From a fuse jaw to a cable clamp: this conductor carries 125 A in the left pole of a fuse switch. The clamp sits behind the jaw and to one side.

Positions in mm: d forward from the board, z up from the lower end, x outward from the middle.
- Jaw foot, 8 high, centred at x 11.75, z 21.25, standing on the conductor at d 28.3 and welded there.
- A clip, 6 high, wraps jaw and conductor, with 10.6 clear between its legs at the conductor.
- Clamp centre x 15.3, z 37.8, 12 high. Its frame slides round the conductor with 10.4 clear width. The screw presses on the conductor at d 15.7; the cable lies against its back at d 12.7.
- Short lengths may run at up to 4.5 A/mm².
- Faces must stay bright for contact. 40,000 a year.

The clamp fixes the thickness: 15.7 less 12.7 is 3 mm. With 10.4 mm clear in the frame, a tail 9.8 mm wide has 29.4 mm², 4.3 A/mm², just inside the limit.

I make it from hard ETP copper strip in a progressive die and silver it after the jaw is welded on. It is a step: a pad at the front for the jaw, a riser at z 28.3 going back 12.6 mm, and the tail, which runs on to z 45 so that nearly the whole clamp bears on it. The inside bend radii are 2.4 mm.

Jaw and clamp are 3.55 mm apart sideways. Instead of a bend in the flat, the blank is 13.45 mm wide at the front of the riser and is notched to 10 mm at the pad and 9.8 mm at the tail. The pad then passes between the clip's legs, with 0.3 mm a side.

The part in build123d (millimetres):

```python
"""Load track left. X is d, forward from the board; Y is z, up; Z is x, outward from the middle."""

from build123d import *

WIDTH = 49.5
HEIGHT = 174.5
HALF = WIDTH / 2
DRAFT = 0.5
FRONT = Plane.XZ
FUSE_X = 11.75
LOWER_Z = 54
LOWER_BLADE = 38.3
CLIPS_APART = 57.5
RIM_D = 56.5
TRACK_T = 3
TRACK_R = 2.4
JAW_W = 8
JAW_DROP = 10
PAD = 10
HIGH = LOWER_BLADE - JAW_DROP
JAW_OUT = (CLIPS_APART + JAW_W) / 2
CLIP_W = 6
RISER_D = 19
TRACK_END = 15.5
TERMINAL_X = 15.3
TERMINAL_Z = 37.8
FRAME_L = 12
FRAME_T = 1.6
MOUTH = 10.3
TAIL = 9.8
SKIN = 0.8
FLOOR_D = SKIN + FRAME_T
TAIL_D = FLOOR_D + MOUTH + TRACK_T / 2


def rect(u0, u1, v0, v1, r=0):
    return [(u0, v0, r), (u1, v0, r), (u1, v1, r), (u0, v1, r)]


def outline(points):
    """A face through corners (u, v), rounded corners (u, v, r) or arcs (through u, v, to u, v)."""
    with BuildSketch() as sketch:
        with BuildLine():
            if all(len(p) < 4 for p in points):
                FilletPolyline([p[:2] for p in points], radius=[sum(p[2:]) for p in points], close=True)
            else:
                for a, b in zip(points, points[1:] + points[:1]):
                    if len(b) == 4:
                        ThreePointArc(a[-2:], b[:2], b[2:])
                    elif a[-2:] != b:
                        Line(a[-2:], b)
        make_face()
    face = sketch.face()
    return face if face.normal_at().Z > 0 else -face


def pad(points, start, end, mode=Mode.ADD, on=FRONT, draft=DRAFT, pair=False):
    """Extrudes an outline from start to end, narrowing by the draft; pair repeats it on the other side."""
    solid = Solid.extrude(outline(points), (0, 0, abs(end - start)))
    if draft:
        solid = solid.draft(solid.faces().filter_by(Plane.XY, reverse=True), Plane.XY, draft)
    solid = on.offset(start) * (solid if end > start else solid.mirror(Plane.XY))
    return solid if mode == Mode.PRIVATE else add([solid, solid.mirror(Plane.YZ)] if pair else solid, mode=mode)


def pocket(points, mouth, floor, **how):
    return pad(points, mouth, floor, Mode.SUBTRACT, **how)


CLIP_IN = JAW_OUT - CLIP_W / 2 - 0.1
STEP_Z = 28.3
LOAD_HIGH = HIGH - TRACK_T / 2
LOAD_SIDE = [(LOAD_HIGH, TRACK_END), (LOAD_HIGH, STEP_Z), (TAIL_D, STEP_Z), (TAIL_D, TERMINAL_Z + FRAME_L / 2 + 1.2)], TRACK_T, TRACK_R


def strip(form, w0, w1):
    """A bent strip with its centre line in XY and its width along Z."""
    points, thick, radius = form
    ways = [(Vector(b) - a).normalized() for a, b in zip(points, points[1:])]
    left, right = [], []
    for point, a, b in zip(points, ways[:1] + ways, ways + ways[-1:]):
        mitre, turn = (a + b).rotate(Axis.Z, 90) * (thick / 2 / (1 + a.dot(b))), a.cross(b).Z
        for skin, s in ((left, 1), (right, -1)):
            corner = mitre * s + point
            skin.append((corner.X, corner.Y, 0 if a is b else radius + thick * (turn * s < 0)))
    pad(left + right[::-1], w0, w1, on=Plane.XY, draft=0)


def notch(d0, d1, z0, z1, w0, w1):
    pocket(rect(d0, d1, z0, z1), w0, w1, on=Plane.XY, draft=0)


with BuildPart() as bar:
    strip(LOAD_SIDE, FUSE_X - PAD / 2, TERMINAL_X + TAIL / 2)
    notch(0, RIM_D, 0, LOWER_Z - CLIP_IN, FUSE_X + PAD / 2, HALF)
    notch(0, RISER_D, 0, HEIGHT, 0, TERMINAL_X - TAIL / 2)

result = bar.part
```
